- Holds the cut end of the tape against a rubber roller, and opens by finger for threading.
- Datum: hinge pin's axis, middle of its pocket; x rear, y up, z toward the open side, mm.
- Pin: 4 across. Pocket: 22 wide.
- Roller: 39 across and 52 long, centred at x = -40, y = 22, z = 2. The gate rests on its underside when closed.
- Side plates: inner faces at z = -25 and 29; the second is 1.5 thick, and the finger works outside it. Behind x = -23 its lower edge lies above y = 5, which leaves a way out under it.
- A torsion spring on the pin closes the gate with 0.06 to 0.08 N m. Its free leg needs a seat behind the pin, 6.5 below it.
- Opening: at least 10, within a 20° swing, at under 10 N.
- A careless finger may push with 30 N.
- The tape's adhesive faces the gate. Damp at times.
- 100,000 a year.

Adhesive decides the front end: only three fingers, each 5 mm wide, reach under the roller's axis, so they touch 15 mm of the tape's width.

The whole gate is one strip of 1.2 mm steel, stamped and bent. A tongue with two ears, 21.2 mm over them, hangs from the pin by 4.3 mm holes. A leaf rises from it at 26° to the roller's underside, and a flat paddle behind takes the spring's leg. The leaf is 52 mm wide, with 1 mm to each plate. Swung 20°, it leaves about 12 mm under the roller.

The finger tab stands 8 mm outside the plate, about 20 mm from the pin: 76 N mm / 20 mm gives some 4 N to open.

A 30 N push there twists the 14 mm neck: 3 × 30 × 34.5 / (14 × 1.2²) = 154 MPa in shear, with bending on top. Mild steel could stay bent. The gate is C45, formed soft, then hardened, tempered and plated.

The part in OpenSCAD (millimetres):

```openscad
/*
Gate. A tongue on z = 0 with two ears for the pin, a sloping leaf with the thumb tab, and fingers under the roller.

Here x is to the rear, z up and -y toward the open side; the pin's axis lies at x = 0, z = 7.7, and the pocket's middle at y = 0.
*/

$fn = 96;
eps = 0.01;

HEAD_W = 54; // between the plates, for tape 48 to 50.8 wide
ROLLER_AT = [-64.5, 22]; // x from a point 24.5 behind the pin, height from the pin; only the height is used
PLATFORM_W = 50;
ROLLER_D = 39;
GATE_T = 1.2;
GATE_R = 1.8;
GATE_W = 52;
GATE_RISE = 26;
GATE_SHIFT = (HEAD_W - PLATFORM_W) / 2; // the leaf is centred on the roller, its tongue on the pin's pocket

// along the slope
GATE_SHOULDER = 6.5;
THUMB_AT = 14;
THUMB_W = 6.5;
THUMB_L = 10.5;

GATE_DROP = 6.5;
GATE_KNEE = 6.5;
GATE_TAIL = 13.5;
TONGUE_W = 14;
EAR_R = 5;
EAR_SPAN = 21.2;
EAR_HOLE = 4.3;

// the tail bears the spring's leg
PADDLE_W = 20;
PADDLE_L = 6.5;

// only the fingers touch the adhesive
FINGERS = 3;
FINGER_W = 5;
FINGER_PITCH = 16;
FINGER_L = 10;
LIP_L = 8;

GATE_CLIMB = GATE_DROP + ROLLER_AT[1] - ROLLER_D / 2;
GATE_SLOPE = (GATE_CLIMB - (2 * GATE_R + GATE_T) * (1 - cos(GATE_RISE))) / sin(GATE_RISE);

// A plate with rounded corners, each given as [x, y, radius]; all corners are square.
module outline(corners) {
    n = len(corners);
    steps = 24;
    linear_extrude(GATE_T)
        polygon([
            for (i = [0 : n - 1])
                let (
                    c = corners[i],
                    a = corners[(i + n - 1) % n],
                    b = corners[(i + 1) % n],
                    p = [c[0], c[1]],
                    r = c[2],
                    to_a = [a[0], a[1]] - p,
                    to_b = [b[0], b[1]] - p,
                    u = to_a / norm(to_a),
                    v = to_b / norm(to_b)
                )
                each r == 0
                    ? [p]
                    : [for (k = [0 : steps])
                        let (t = 90 * k / steps)
                        p + r * (u * (1 - sin(t)) + v * (1 - cos(t)))]
        ]);
}

NECK = TONGUE_W / 2;
FAR_EDGE = GATE_W / 2 - GATE_SHIFT;
NEAR_EDGE = GATE_W / 2 + GATE_SHIFT;
THUMB = NEAR_EDGE + THUMB_L;
GATE_LEAF = [
    [-GATE_SLOPE, -NEAR_EDGE, 0],
    [-THUMB_AT - THUMB_W / 2, -NEAR_EDGE, 1],
    [-THUMB_AT - THUMB_W / 2, -THUMB, 1],
    [-THUMB_AT + THUMB_W / 2, -THUMB, 1],
    [-THUMB_AT + THUMB_W / 2, -NEAR_EDGE, 1],
    [-GATE_SHOULDER, -NEAR_EDGE, 1],
    [-GATE_SHOULDER, -NECK, 4],
    [0, -NECK, 0],
    [0, NECK, 0],
    [-GATE_SHOULDER, NECK, 4],
    [-GATE_SHOULDER, FAR_EDGE, 1],
    [-GATE_SLOPE, FAR_EDGE, 0]
];
EAR_ROOT = EAR_SPAN / 2 - GATE_T - GATE_R;
PADDLE_X = GATE_TAIL - PADDLE_L;
GATE_TONGUE = [
    [-GATE_KNEE, NECK, 0],
    [-EAR_R, NECK, 0.5],
    [-EAR_R, EAR_ROOT, 0],
    [EAR_R, EAR_ROOT, 0],
    [EAR_R, NECK, 0.5],
    [PADDLE_X, NECK, 0.5],
    [PADDLE_X, PADDLE_W / 2, 0],
    [GATE_TAIL, PADDLE_W / 2, 0]
]; // one side
GATE_LIP = [
    [0, FAR_EDGE, 0],
    [-LIP_L, FAR_EDGE, 1],
    for (k = [0 : FINGERS - 1], c = [[0, 1], [1, 1], [1, -1], [0, -1]])
        [-LIP_L - c[0] * FINGER_L,
         ((FINGERS - 1) / 2 - k) * FINGER_PITCH + c[1] * FINGER_W / 2 - GATE_SHIFT,
         1.5],
    [-LIP_L, -NEAR_EDGE, 1],
    [0, -NEAR_EDGE, 0]
];

knee_z = GATE_T + GATE_R;
lip_x = -GATE_KNEE - GATE_SLOPE * cos(GATE_RISE) - (2 * GATE_R + GATE_T) * sin(GATE_RISE);
pin_z = GATE_T + GATE_DROP;

// Section of the ears' strip, with rounded bottom corners.
module channel(width, r) {
    hull() {
        for (side = [-1, 1])
            translate([side * (width / 2 - r), r])
                circle(r);
        translate([-width / 2, r])
            square([width, 2 * pin_z - r]);
    }
}

module ear_profile() {
    difference() {
        union() {
            translate([-EAR_R, 0])
                square([2 * EAR_R, pin_z]);
            translate([0, pin_z])
                circle(EAR_R);
        }
        translate([0, pin_z])
            circle(d = EAR_HOLE);
    }
}

// the ears, bent up from a strip
module ears() {
    intersection() {
        rotate([90, 0, 90])
            linear_extrude(4 * EAR_R, center = true)
                difference() {
                    channel(EAR_SPAN, GATE_R + GATE_T);
                    translate([0, GATE_T])
                        channel(EAR_SPAN - 2 * GATE_T, GATE_R);
                }
        rotate([90, 0, 0])
            linear_extrude(2 * EAR_SPAN, center = true)
                ear_profile();
    }
}

// One face of a bend, run on by eps into the plates at both ends.
function bend_arc(r, steps = 12) = [
    [eps, -r],
    for (i = [0 : steps])
        let (a = GATE_RISE * i / steps)
        [-r * sin(a), -r * cos(a)],
    [-r * sin(GATE_RISE) - eps * cos(GATE_RISE),
     -r * cos(GATE_RISE) + eps * sin(GATE_RISE)]
];

// Sheet bent about the y axis, from y0 to y1.
module bend(y0, y1) {
    outer = bend_arc(GATE_R + GATE_T);
    inner = bend_arc(GATE_R);
    translate([0, y1, 0])
        rotate([90, 0, 0])
            linear_extrude(y1 - y0)
                polygon(concat(outer, [for (i = [len(inner) - 1 : -1 : 0]) inner[i]]));
}

module tongue() {
    outline(concat(
        GATE_TONGUE,
        [for (i = [len(GATE_TONGUE) - 1 : -1 : 0])
            let (c = GATE_TONGUE[i])
            [c[0], -c[1], c[2]]]
    ));
}

module knee() {
    translate([-GATE_KNEE, 0, knee_z])
        bend(-NECK, NECK);
}

module leaf() {
    translate([-GATE_KNEE, 0, knee_z])
        rotate([0, GATE_RISE, 0])
            translate([0, 0, -knee_z])
                outline(GATE_LEAF);
}

module knuckle() {
    translate([lip_x, 0, GATE_CLIMB - GATE_R])
        rotate([0, 180, 0])
            bend(-NEAR_EDGE, FAR_EDGE);
}

module lip() {
    translate([lip_x, 0, GATE_CLIMB])
        outline(GATE_LIP);
}

union() {
    ears();
    tongue();
    knee();
    leaf();
    knuckle();
    lip();
}
```
